A belt guard on a compactor's deck is a hood open toward the engine, and this plate closes that side, 400 a year, while the engine's crankshaft passes through and slides with the engine. From the deck at the hood's centreline, with x along the opening, y into the hood from its open edge and z up, the hood is 292 mm wide outside at the deck, leans in by 10° a side and has its top's inner face at z = 190, with 11 mm holes at x = ±55, y = 20, and the deck has M10 threads at x = ±100, y = 20. The crankshaft runs at z = 114 from x = −55 to 28 with a boss and screw heads 80 mm square about it, a 276 by 110 plate on the engine moves with it 8 mm outside that edge, no finger may reach the crankshaft or the belt, whose front run passes down through the deck at x = 102 to 111, y = 52 to 64, and everything shakes at 60 and 90 Hz.

Fixed only at the deck, a flat sheet this tall would flap, so it is held at top and bottom and makes a box with the hood. It is 3 mm S235, laser-cut with two flanges bent into the hood, and zinc plated.

The foot is 240 mm long with two 11 mm holes for the deck's screws. The top flange, 150 long, lies under the hood's top and has two 12.5 mm seats for weld nuts, since no hand reaches in there to hold a nut.

The crankshaft's slot is 83 + 86 = 169 mm long and 86 high, which passes the screw heads by 3 mm. The engine's plate stands 5 mm off and still laps it by at least 12 mm all round at both ends of the slide. The outline covers the hood's edge. Relief slots 3 mm wide stand beside both bends, and next to the foot the sheet comes down to 3 mm above the deck. If it ended 10 mm up, a finger would go in under it, and the belt runs some 55 mm behind, where ISO 13857 asks 80 mm for a 10 mm slot. For a slot of up to 4 mm it asks only 2 mm. The hood's sides are cut away 10 mm high for 26 mm next to this plate. The hood's designer is asked to bring them down to 3 mm above the deck too, with a 3 mm relief slot at each foot's bend; until that is done, a finger still gets in there.

The model, in CadQuery:

```python
"""Hood back."""

from math import cos, radians, tan
import cadquery as cq

DECK_Z = 207
SLIDE_FORE = 35
SLIDE_BACK = 48
SLOT_X, SLOT_TRAVEL = (SLIDE_FORE - SLIDE_BACK) / 2, SLIDE_FORE + SLIDE_BACK
CLEAR_10 = 11
CRANK_X = 19
CRANK_H = 106
SPACER_T = 8
CRANK_Z = DECK_Z + SPACER_T + CRANK_H
HOOD_X = 26
HOOD_BASE = 143
HOOD_H = 190
HOOD_LEAN = 10
HOOD_TOP_R = 30
HOOD_T = 3
HOOD_R = 5
HOOD_RELIEF = 10
BACK_FOOT, BACK_FOOT_L, BACK_SCREWS = 36, 240, [(-100, 20), (100, 20)]
BACK_GAP = 3  # between the deck and the sheet beside the foot: too low for a finger
BACK_TOP_L, TOP_SCREWS = 150, [(-55, 20), (55, 20)]  # the back's top flange is screwed under the hood
BACK_SLOT_W, BACK_SLOT_R = 86, 10  # passes the crankshaft's boss and the heads of the cover's screws
NUT_PILOT = 12.5  # DIN 929 weld nut M10


def half_width(z):
    """Half the width over the hood's outer faces at a height."""
    return HOOD_BASE + HOOD_T / cos(radians(HOOD_LEAN)) - z * tan(radians(HOOD_LEAN))


def back_plate():
    """The hood is pushed against this plate; the slot cover shuts its slot."""
    low, high = BACK_GAP, HOOD_H + HOOD_T
    plate = (
        cq.Workplane("XZ")
        .polyline([(-half_width(low), low), (half_width(low), low), (half_width(high), high), (-half_width(high), high)])
        .close()
        .extrude(HOOD_T)
        .edges("|Y")
        .edges(">Z")
        .fillet(HOOD_TOP_R + HOOD_T)
    )
    # room for the foot and the top flange, and their bend reliefs
    for z, length in [(0, BACK_FOOT_L), (HOOD_H, BACK_TOP_L)]:
        bend = cq.Workplane("XZ", origin=(0, 0, z))
        room = bend.rect(length, 2 * HOOD_RELIEF).extrude(HOOD_T)
        reliefs = (
            bend.pushPoints([(-(length + HOOD_T) / 2, 0), ((length + HOOD_T) / 2, 0)])
            .slot2D(2 * HOOD_RELIEF + HOOD_T, HOOD_T, 90)
            .extrude(HOOD_T)
        )
        plate = plate.cut(room).cut(reliefs)
    slot = (
        cq.Workplane("XZ", origin=(CRANK_X + SLOT_X - HOOD_X, 0, CRANK_Z - DECK_Z))
        .rect(SLOT_TRAVEL + BACK_SLOT_W, BACK_SLOT_W)
        .extrude(HOOD_T)
        .edges("|Y")
        .fillet(BACK_SLOT_R)
    )
    return plate.cut(slot)


def flange(length, screws, diameter):
    """A bent flange along the plate's lower edge, with its screw holes."""
    bend = HOOD_R + HOOD_T
    holes = cq.Workplane("XY").pushPoints(screws).circle(diameter / 2).extrude(HOOD_T)
    return (
        cq.Workplane("YZ")
        .moveTo(-HOOD_T, HOOD_RELIEF)
        .lineTo(-HOOD_T, bend)
        .tangentArcPoint((HOOD_R, 0), relative=False)
        .lineTo(BACK_FOOT, 0)
        .lineTo(BACK_FOOT, HOOD_T)
        .lineTo(HOOD_R, HOOD_T)
        .tangentArcPoint((0, bend), relative=False)
        .lineTo(0, HOOD_RELIEF)
        .close()
        .extrude(length / 2, both=True)
        .cut(holes)
    )


foot = flange(BACK_FOOT_L, BACK_SCREWS, CLEAR_10)
top_flange = flange(BACK_TOP_L, TOP_SCREWS, NUT_PILOT).mirror("XY").translate((0, 0, HOOD_H))

result = back_plate().union(foot).union(top_flange)
```
